- Fixed foot of a palletizing robot: it holds the waist reducer and takes in all cables. Datum: middle of the mounting face, x forward, z up.
- Stand below: M20 threads at (±270, ±220) and (±220, ±270); Ø20 dowels at (285, 170) and (−285, −170).
- Reducer above: face at z 170, Ø200 spigot 5 high, twelve M16 threads on Ø290, reached from below.
- Cable tube on the axis: Ø100, its flange seated at z 138, four M6 on Ø124.
- Connector plate at the rear: 400 × 226, seat at x −508, centre z 130; eight M6 screws at y ±63 and ±189, 102 above and below its centre. Cables run from it to the axis.
- Waist stop: a Ø40 rod along y at x −452, z 318, held between faces 364 apart by an M16 screw into each end; 130 kN along it in a crash. The stop block that slides on it comes down to z 280, and the part below keeps it from turning.
- The turret's Ø690 rim turns above z 275, and its stop dog sweeps out to radius 423 at z 305 to 330.
- Also fixed here: four lifting brackets (two M16 each, 48 apart), an earth bar in the connector plate's housing (two M6, 104 apart) and a cable clamp on the way to the axis (one M8 from below). A Ø10 pin through turret and foot at x −323, y 0 sets the waist to zero.
- Tilting moment 25 kN·m. The 1,700 kg robot is lifted by this part.
- Wood dust. 600 a year.

The part joins a drum, a cable tunnel and a connector box, all hollow, so I cast it in ductile iron with cores. A weldment would need many fitted plates, 600 times a year.

The foot is 640 square and 38 thick under the bolt heads. With 25 kN·m tipping it over a corner, the outermost bolt sees 25,000 × 0.348 / 0.485 = 18 kN. A crash twists the foot with 130 × 0.452 = 59 kN·m, or 21 kN at each bolt's 348 mm radius; the dowels back up the friction.

The Ø486 drum has a wall of about 25 mm, and the deck is 32 thick under the reducer's screws. These see about 29 kN each (4 × 25,000 / (12 × 290)). The tunnel is 240 × 106 inside. The eight Ø9 tooling holes on Ø414 go right through the deck beside the reducer, and wood dust would fall through them on to the cables, so I close each with a flush 9 mm rubber plug after machining, before the reducer goes on.

Two lugs rise from the connector box, outside the turret's rim, and the rod ties them so that both share the blow. Four milled pads on the foot take lifting brackets, with two M16 each.

CAD program (FreeCAD, mm):

```python
"""Base."""

import math
import FreeCAD as App
import Part
from FreeCAD import Vector

DRAFT = 1.5
STOCK, OVERRUN = 4, 2  # on machined faces of castings, and how far the cutter passes their edge
LEAD = 1
ZERO_PIN = 10  # a ground pin through two reamed holes sets each axis to its zero
TOOLING_HOLE = 9  # castings are screwed down through these for machining, and those in plain view are plugged
PITCH = {3: 0.5, 4: 0.7, 5: 0.8, 6: 1, 8: 1.25, 10: 1.5, 12: 1.75, 14: 2, 16: 2, 20: 2.5, 24: 3}
TAP_DRILL = {3: 2.5, 4: 3.3, 5: 4.2, 6: 5, 8: 6.8, 10: 8.5, 12: 10.2, 14: 12, 16: 14, 20: 17.5, 24: 21}
CLEAR = {3: 3.4, 4: 4.5, 5: 5.5, 6: 6.6, 8: 9, 10: 11, 12: 13.5, 16: 17.5, 20: 22, 24: 26}
SINK = {4: 8, 5: 10, 6: 11, 8: 15, 10: 18, 12: 20, 16: 26, 20: 33}
WAIST_SEAL_BORE = 100
CLAMP_WALL = 26
BASE_SQUARE, BASE_PLATE, BASE_DRUM, BASE_DECK, DECK_UNDER = 640, 38, 486, 170, 138
BASE_HOLES = [(sx * a, sy * b) for a, b in ((270, 220), (220, 270)) for sx in (1, -1) for sy in (1, -1)]
BASE_DOWEL, BASE_DOWELS = 20, [(285, 170), (-285, -170)]  # they locate the foot on its stand
CARRIER_PILOT, CARRIER_CIRCLE, TUBE_CIRCLE = 200, 290, 124
BOX_REAR, BOX_MIDDLE = -508, 130  # face and height of the connector plate's middle
BOX_ENDS, BOX_HALF, BOX_TOP, BOX_FLOOR, BOX_MOUTH = (-502, -400), 228, 278, -422, (352, 180)
LIFT_X, LIFT_Y, LIFT_SEAT, LIFT_SCREWS = 165, 242, 44, [(0, 0), (0, 48)]  # the four lifting brackets on the foot
PLATE_SIZE = (400, 226)
PLATE_SCREWS = [(a, b) for a in (-189, -63, 63, 189) for b in (-102, 102)]
DOG_CIRCLE = 646
STOP_X = -452
STOP_Z = 318
STOP_THICK = 50
STOP_HIGH = 76
STOP_TRAVEL = 57
CRUSH_TUBE_WIDTH = 100
STOP_SPAN = STOP_THICK + 2 * (STOP_TRAVEL + CRUSH_TUBE_WIDTH)  # between the two lugs on the connector box

SLOPE = math.tan(math.radians(DRAFT))
ALONG_X = App.Placement(Vector(0, 0, 0), App.Rotation(Vector(1, 1, 1), 120))  # takes (x, y, z) to (y, z, x)


def up(x=0, y=0, z=0):
    return App.Placement(Vector(x, y, z), App.Rotation())


def down(x=0, y=0, z=0):
    return App.Placement(Vector(x, y, z), App.Rotation(Vector(1, 0, 0), 180))


def left(x=0, y=0, z=0):
    return App.Placement(Vector(x, y, z), App.Rotation(Vector(1, 0, 0), -90))


def right(x=0, y=0, z=0):
    return App.Placement(Vector(x, y, z), App.Rotation(Vector(1, 0, 0), 90))


def behind(x=0, y=0, z=0):
    return App.Placement(Vector(x, y, z), App.Rotation(Vector(0, -1, 0), Vector(0, 0, 1), Vector(-1, 0, 0)))


def turned(angle):
    return App.Placement(Vector(0, 0, 0), App.Rotation(Vector(0, 0, 1), angle))


def moved(shape, at):
    return shape.transformed(at.toMatrix())


def around(at, d, count, start=0):
    """Places on a circle: so many, evenly spaced."""
    return [at * turned(start + k * 360 / count) * up(d / 2) for k in range(count)]


def spots(at, points):
    return [at * up(*p) for p in points]


def tangents(circles):
    """For each circle (a, b, signed radius) of a loop, the outward normal of the line that leaves it."""
    normals = []
    for (a0, b0, r0), (a1, b1, r1) in zip(circles, circles[1:] + circles[:1]):
        turn = math.atan2(b1 - b0, a1 - a0) - math.acos((r0 - r1) / math.hypot(a1 - a0, b1 - b0))
        normals.append((math.cos(turn), math.sin(turn)))
    return normals


def circles_of(outline):
    """An outline lists corners (a, b, radius) and bosses (a, b, radius, "centre"); this gives the circles that its lines touch."""
    if sum(p[0] * q[1] - q[0] * p[1] for p, q in zip(outline, outline[1:] + outline[:1])) < 0:
        outline = outline[::-1]
    normals, circles = tangents([(p[0], p[1], p[2] if len(p) > 3 else 0) for p in outline]), []
    for p, m, n in zip(outline, normals[-1:] + normals, normals):
        r = p[2] if len(p) > 3 else math.copysign(p[2], m[0] * n[1] - m[1] * n[0])
        back = 0 if len(p) > 3 else r / (1 + m[0] * n[0] + m[1] * n[1])
        circles.append((p[0] - back * (m[0] + n[0]), p[1] - back * (m[1] + n[1]), r))
    return circles


def contour(outline, level=0, inset=0):
    """The outline as lines and arcs, square to z."""
    def point(c, n):
        return Vector(c[0] + c[2] * n[0], c[1] + c[2] * n[1], level)

    circles = [(a, b, r - inset) for a, b, r in circles_of(outline)]
    normals, edges = tangents(circles), []
    for c, following, m, n in zip(circles, circles[1:] + circles[:1], normals[-1:] + normals, normals):
        way = math.copysign(1, c[2])
        start = math.atan2(m[1], m[0])
        middle = start + way * (way * (math.atan2(n[1], n[0]) - start) % math.tau) / 2
        edges.append(Part.Arc(point(c, m), point(c, (math.cos(middle), math.sin(middle))), point(c, n)).toShape())
        edges.append(Part.LineSegment(point(c, n), point(following, n)).toShape())
    return Part.Wire(edges)


def oblong(a0, a1, b0, b1, r):
    return [(a0, b0, r), (a1, b0, r), (a1, b1, r), (a0, b1, r)]


def centred(size, r):
    return oblong(-size[0] / 2, size[0] / 2, -size[1] / 2, size[1] / 2, r)


def rounded(solid, radius, level):
    """A radius round the end face at that level."""
    return solid.makeFillet(radius, [e for e in solid.Edges if abs(e.CenterOfMass.z - level) < 1e-4])


def slab(outline, low, high, inset=0):
    """The outline extruded from low to high."""
    return Part.Face(contour(outline, low, inset)).extrude(Vector(0, 0, high - low))


def drafted(outline, low, high, edge=0):
    """The outline from low to high, with draft away from the low end and a radius round the high one."""
    solid = Part.makeLoft([contour(outline, low), contour(outline, high, (high - low) * SLOPE)], True, True)
    return rounded(solid, edge, high) if edge else solid


def spun(profile):
    """The (radius, z) profile revolved about z."""
    points = [Vector(r, 0, z) for r, z in profile]
    return Part.Face(Part.makePolygon(points + points[:1])).revolve(Vector(0, 0, 0), Vector(0, 0, 1), 360)


def facing(at, outline):
    return [moved(slab(outline, 0, STOCK + 2, -OVERRUN), at)]


def round_facing(at, d):
    return [moved(Part.makeCylinder(d / 2, STOCK + 2), at)]


def bore(at, d, depth):
    """A seat is finished to size, with a lead-in"""
    profile = [(0, -depth), (d / 2, -depth), (d / 2, -LEAD), (d / 2 + LEAD, 0), (d / 2 + LEAD, 0.5), (0, 0.5)]
    return [moved(spun(profile), at)]


def holes(places, d, depth, thread=None, sink=None, reamed=False, above=0, countersink=0):
    steps = [(d - 0.2, depth + 2)] if reamed else []
    steps += [step for step in ((d, depth), thread, sink) if step]
    profile = [(0, -steps[0][1])]
    for (size, deep), top in zip(steps, [-deep for _, deep in steps[1:]] + [above + 0.5]):
        profile += [(size / 2, -deep), (size / 2, top)]
    if countersink:
        profile[-1:] = [(d / 2, (d - countersink) / 2), (countersink / 2 + above + 0.5, above + 0.5)]
    hole = spun([*profile, (0, above + 0.5)])
    return [moved(hole, place) for place in places]


def tapped(places, m, length):
    """Threads so long, drilled three pitches deeper."""
    return holes(places, TAP_DRILL[m], length + 3 * PITCH[m], thread=(m, length))


def clearing(places, m, depth, sunk):
    return holes(places, CLEAR[m], depth + 2, sink=(SINK[m], sunk))


def dowelled(places, d, depth):
    return holes(places, d, depth, reamed=True)


def zeroing(at, depth=11):
    return dowelled([at], ZERO_PIN, depth)


def tooling(places, depth):
    return holes(places, TOOLING_HOLE, depth, above=4)


def clamp_seat(at):
    """A harness clamp stands on a pad inside, and its countersunk screw comes through the wall"""
    return holes([at * down(z=-CLAMP_WALL)], CLEAR[8], CLAMP_WALL + 2, above=6, countersink=18)


CONNECTOR_FACE, BOX_FRAME = behind(BOX_REAR, 0, BOX_MIDDLE), centred([size + 4 for size in PLATE_SIZE], 10)
BASE_CLAMP, BASE_EARTH = up(-270, 0, 28), behind(BOX_FLOOR - 6, 0, 180)
EARTH_PAD = centred((130, 26), 10)
EARTH_SCREWS = [(-52, 0), (52, 0)]
LIFT_PADS = [up(sx * LIFT_X, sy * LIFT_Y, LIFT_SEAT) * turned(90 - 90 * sy) for sx in (1, -1) for sy in (1, -1)]
LIFT_PAD = [(*LIFT_SCREWS[0], 24, "centre"), (*LIFT_SCREWS[1], 22, "centre")]
STOP_SEATS = [left(STOP_X, -STOP_SPAN / 2, STOP_Z), right(STOP_X, STOP_SPAN / 2, STOP_Z)]
STOP_LUG, STOP_HEAD = 37, 33.6
STOP_SCREWS = [at * down(z=-STOP_LUG) for at in STOP_SEATS]
ZERO_TAB = up(-DOG_CIRCLE / 2, 0, 258)  # it reaches under the turret's rim


def base_cuts():
    cuts = [
        tooling(around(up(z=BASE_DECK - 4), 414, 8, 22.5), 36),  # plugged after machining, to keep dust off the cables
        tooling([behind(BOX_ENDS[0], side * y, z) for side in (1, -1) for y, z in ((40, 262), (90, 262), (140, 262), (198, 342))],
                BOX_ENDS[1] - BOX_ENDS[0] + 2),
        # mounting face and stand dowels
        facing(down(), oblong(-512, 324, -324, 324, 24)),
        dowelled([down(*at) for at in BASE_DOWELS], BASE_DOWEL, BASE_PLATE + 4),
        # tube flange seat, reducer bolts and tube screws
        round_facing(down(z=DECK_UNDER), 146),
        clearing(around(down(z=DECK_UNDER - STOCK), CARRIER_CIRCLE, 12, 15), 16, BASE_DECK - DECK_UNDER + 2 * STOCK, STOCK),
        tapped(around(down(z=DECK_UNDER), TUBE_CIRCLE, 4), 6, 13),
        # reducer face, reducer pilot and tube pilot
        round_facing(up(z=BASE_DECK), 392),
        bore(up(z=BASE_DECK), CARRIER_PILOT, 6),
        bore(down(z=DECK_UNDER), WAIST_SEAL_BORE, 28),
        # mounting holes
        holes(spots(up(z=BASE_PLATE + 2), BASE_HOLES), CLEAR[20], BASE_PLATE + 2, sink=(40, 2)),
    ]
    # lifting pads and their bracket screws
    cuts += [facing(at, LIFT_PAD) for at in LIFT_PADS]
    cuts.append(tapped([at for pad in LIFT_PADS for at in spots(pad, LIFT_SCREWS)], 16, 28))
    # stop lugs and stop rod screws
    cuts.append([moved(slab(centred((100, STOP_HIGH + 2), 1), 0, STOCK + 6), at) for at in STOP_SEATS])
    cuts.append(holes(STOP_SCREWS, CLEAR[16], STOP_LUG + 2, above=2, countersink=STOP_HEAD))
    cuts.append(zeroing(ZERO_TAB, 22))
    # connector face and plate screws
    cuts.append(facing(CONNECTOR_FACE, BOX_FRAME))
    cuts.append(tapped(spots(CONNECTOR_FACE, PLATE_SCREWS), 6, 13))
    # earth pad and earth bar screws
    cuts.append(facing(BASE_EARTH, EARTH_PAD))
    cuts.append(tapped(spots(BASE_EARTH, EARTH_SCREWS), 6, 15))
    cuts.append(clamp_seat(BASE_CLAMP))
    return cuts


def connector_box():
    """Its ends are buried in the waist stop's lugs."""
    rear, front = BOX_ENDS
    half = BOX_HALF - 29
    inset = (BOX_TOP + STOCK) * SLOPE
    corners = [(rear, -STOCK), (front, -STOCK), (front - inset, BOX_TOP), (rear + inset, BOX_TOP), (rear, -STOCK)]
    box = Part.Face(Part.makePolygon([Vector(x, -half, z) for x, z in corners])).extrude(Vector(0, 2 * half, 0))
    rim = [e for e in box.Edges if abs(e.CenterOfMass.z - BOX_TOP) < 1e-4 and abs(e.CenterOfMass.y) < 1]
    return box.makeFillet(8, rim)


def base_skin():
    half = BASE_SQUARE / 2
    side = [(half, -half, 28), (half, -165, 40), (292, -110, 60), (292, 110, 60), (half, 165, 40)]
    foot = [(x * c - y * s, x * s + y * c, r) for c, s in ((1, 0), (0, 1), (-1, 0), (0, -1)) for x, y, r in side]
    skin = drafted(foot, -STOCK, BASE_PLATE + 2, 5)
    r, top = BASE_DRUM / 2, BASE_DECK - 4
    drum = rounded(spun([(0, 30), (r + 25, 30), (r, 55), (r - 3, top), (0, top)]), 6, top)
    parts = [drum.rotated(Vector(0, 0, 0), Vector(0, 0, 1), 180)]  # the seam is on the cable tunnel's side
    height = STOCK + 10
    parts.append(Part.makeCone(192, 192 - height * SLOPE, height, Vector(0, 0, BASE_DECK - 10)))
    parts.append(drafted(oblong(-440, -170, -140, 140, 20), -STOCK, 142, 10))  # cable tunnel
    parts.append(connector_box())  # connector box
    for side in (1, -1):  # the waist stop's lugs
        lug = oblong(*BOX_ENDS, side * (STOP_SPAN / 2 - 12), side * BOX_HALF, 20)
        parts.append(drafted(lug, -STOCK, STOP_Z + STOP_HIGH / 2, 6))
    parts.append(moved(drafted(oblong(-95, 15, -20, 20, 12), -20, 0), ZERO_TAB))
    parts += [moved(drafted(LIFT_PAD, -10, STOCK), at) for at in LIFT_PADS]
    parts.append(moved(slab(BOX_FRAME, -28, STOCK), CONNECTOR_FACE))
    for part in parts:
        skin = skin.fuse(part)
    return skin.removeSplitter()


def base_rooms():
    top = DECK_UNDER - STOCK
    drum = rounded(Part.makeCone(220, 220 - (top + 20) * SLOPE, top + 20, Vector(0, 0, -20)), 5, top)
    tunnel = moved(slab(oblong(-120, 120, 18, 124, 10), -440, -160), ALONG_X)
    clamp_pad = moved(Part.makeCylinder(15, 14, Vector(0, 0, -14)), BASE_CLAMP)
    box = slab(oblong(-192, 192, 30, 244, 20), BOX_REAR + 26, BOX_FLOOR)
    box = rounded(rounded(box, 6, BOX_REAR + 26), 6, BOX_FLOOR)
    earth_pad = moved(slab(EARTH_PAD, -10, STOCK), BASE_EARTH)
    return [drum, Part.makeCylinder(46, 90, Vector(0, 0, 100)),
            tunnel.cut(clamp_pad),
            moved(slab(centred(BOX_MOUTH, 14), -40, 20), CONNECTOR_FACE),
            moved(box, ALONG_X).cut(earth_pad)]


base = base_skin()
for room in base_rooms():
    base = base.cut(room)
for cut in base_cuts():
    base = base.cut(cut)

result = base.removeSplitter()
Part.show(result)
```
